Beyond each end of a panelboard's breaker stack, three live bars run on in a moulded base. One part, used at both ends, covers them there, holds them down and screens what lies beyond from the breaker windows. In mm: x from the middle, y outward from the stack's end, z from the base's upper edge, on which the part rests.

- Bars: 36 wide, at x 0 and ±56, top faces at z -19.7. Each weighs 0.5 kg and must not lift when the interior is turned over.
- Posts of the base, 9.2 in diameter, come up through the bars at y 14 and end at z 0. Each takes a 4.2 tapping screw from the front.
- Feeder lugs stand beyond y 73, with set screws up to z 19.
- Free room: y 0 to 28, and up to the dead front's back at z 61, except for the dead front's two brackets at y 8 to 27. They stand from x ±97 outward; their top flanges reach in to x ±78, with screw tips down to z 53.
- Flame-retardant, insulating, for indoor use.
- 8,000 a year.

Cover, clamp and screen can be one moulding, and 8,000 a year justifies its mould. Flame-retardant PBT with 30% glass insulates and stays stiff.

A plate 2.3 mm thick lies on the base, with a 4.5 mm hole over each post. Six legs reach down 19.7 mm from it to the bars. Each bar gets two, 11 mm to either side of its screw, because the post stands in the middle. They hold the bar level and stay clear of the post.

The screen stands along the outer edge. It is 180 mm wide, so it spans all three bars, and rises to 47.3 mm. That is 28 mm above the lugs' set screws and about 14 mm short of the dead front. It is 2.8 mm thick at the root, since 0.6 degrees of draft on each face leaves 1.8 mm at the top.

A lower wall with sloping ends runs along the edge next to the breakers. Two ribs, midway between the bars, join it to the screen and brace both.

The model, in CadQuery:

```python
"""End barrier. Clamps the three bars at each end of the stack and screens what lies beyond. Origin: the end of the stack, on the plate's underside."""

import cadquery as cq

CLEAR_8 = 4.5
FINE_DRAFT = 0.6
ROOT_R = 0.8
TRIM_T = 2
BOX_D = 146
BOX_T = 1.5
CLIP_T = 0.6
BACK_Z = -TRIM_T - CLIP_T - BOX_D
FRONT_T = 1.5
FRONT_Z = -32
RAIL_H = 18
RAIL_Z = BACK_Z + BOX_T + RAIL_H
BRACKET_H = FRONT_Z - FRONT_T - RAIL_Z
MODULE_PLAY = 0.3
BREAKER_H = 56
BREAKER_PLAY = 0.6
SEAT_Z = BRACKET_H - BREAKER_H - BREAKER_PLAY
BAR_T = 3
BAR_PITCH = 56
BAR_Z = 12
BAR_XS, BAR_TOP = (-BAR_PITCH, 0, BAR_PITCH), BAR_Z + BAR_T
CLAMP_SCREW = 14
BASE_HALF = 90
MODULE_HALF = 98
FLOOR = 2.5
WALL = 2
SEAT_PAD = (12, 3.5, 2)
DECK_T, DECK_TOP = 2.3, SEAT_Z - SEAT_PAD[2]
DECK_Z = DECK_TOP - DECK_T
CLAMP_WALL, CLAMP_WING = (82, 6, 68, 20), 7
CLAMP_LEG_X, CLAMP_LEG_L = 11, 10  # a leg on each side of a post holds the bar down
CLAMP_L, SCREEN_H, SCREEN_T = 27, 82, 2.8  # the screen shuts the lugs off from the breaker windows


def wall(x0, x1, y0, y1, top):
    """A moulded wall that has its full size at z = 0 and narrows toward the top."""
    return (
        cq.Workplane("XY", origin=((x0 + x1) / 2, (y0 + y1) / 2, 0))
        .rect(x1 - x0, y1 - y0)
        .extrude(top, taper=FINE_DRAFT)
    )


def inside_corners(body):
    """The edges along which walls, ribs and bosses meet each other or the floor."""
    solid = body.solids().val()
    corners = []
    for edge in solid.Edges():
        middle = edge.positionAt(0.5)
        n = [face.normalAt(middle) for face in edge.ancestors(solid, "Face").Faces()]
        if n[0].dot(n[-1]) < 0.9 and solid.isInside(middle + (n[0] - n[-1]) * 0.05):
            corners.append(edge)
    return corners


def sloped_ends(shape, z, y1):
    """The upper corners to cut off the cross wall that stands on z."""
    half, shoulder, crest_half, crest = shape
    rise = (crest - shoulder) / (half - crest_half)
    low, high = (half + 1, z + shoulder - rise), (crest_half - 1, z + crest + rise)
    corner = cq.Workplane("XZ").polyline([low, high, (low[0], high[1])]).close().extrude(-y1)
    return corner.mirror("YZ", union=True)


CLAMP_POSTS = [(x, CLAMP_SCREW) for x in BAR_XS]

half, _, _, high = CLAMP_WALL
barrier = (
    wall(-BASE_HALF, BASE_HALF, MODULE_PLAY, CLAMP_L, DECK_T)
    .union(wall(-MODULE_HALF, MODULE_HALF, MODULE_PLAY, CLAMP_WING, DECK_T))
    .union(wall(-half, half, MODULE_PLAY, FLOOR, DECK_T + high))
    .cut(sloped_ends(CLAMP_WALL, DECK_T, CLAMP_L))
    .union(wall(-BASE_HALF, BASE_HALF, CLAMP_L - SCREEN_T, CLAMP_L, SCREEN_H - DECK_Z))
)
for x in (-BAR_PITCH / 2, BAR_PITCH / 2):
    barrier = barrier.union(wall(x - WALL / 2, x + WALL / 2, WALL / 2, CLAMP_L - WALL / 2, high))

# the legs hang below the plate
legs = (
    cq.Workplane("XY")
    .pushPoints([(x + s * CLAMP_LEG_X, CLAMP_SCREW) for x in BAR_XS for s in (-1, 1)])
    .rect(WALL, CLAMP_LEG_L)
    .extrude(DECK_Z - BAR_TOP, taper=FINE_DRAFT)
    .mirror("XY")
)
barrier = barrier.union(legs)

# the screw holes widen toward the top
holes = cq.Workplane("XY").pushPoints(CLAMP_POSTS).circle(CLEAR_8 / 2).extrude(DECK_T, taper=-FINE_DRAFT)
barrier = barrier.cut(holes)

barrier = barrier.newObject(inside_corners(barrier)).fillet(ROOT_R)

result = barrier
```
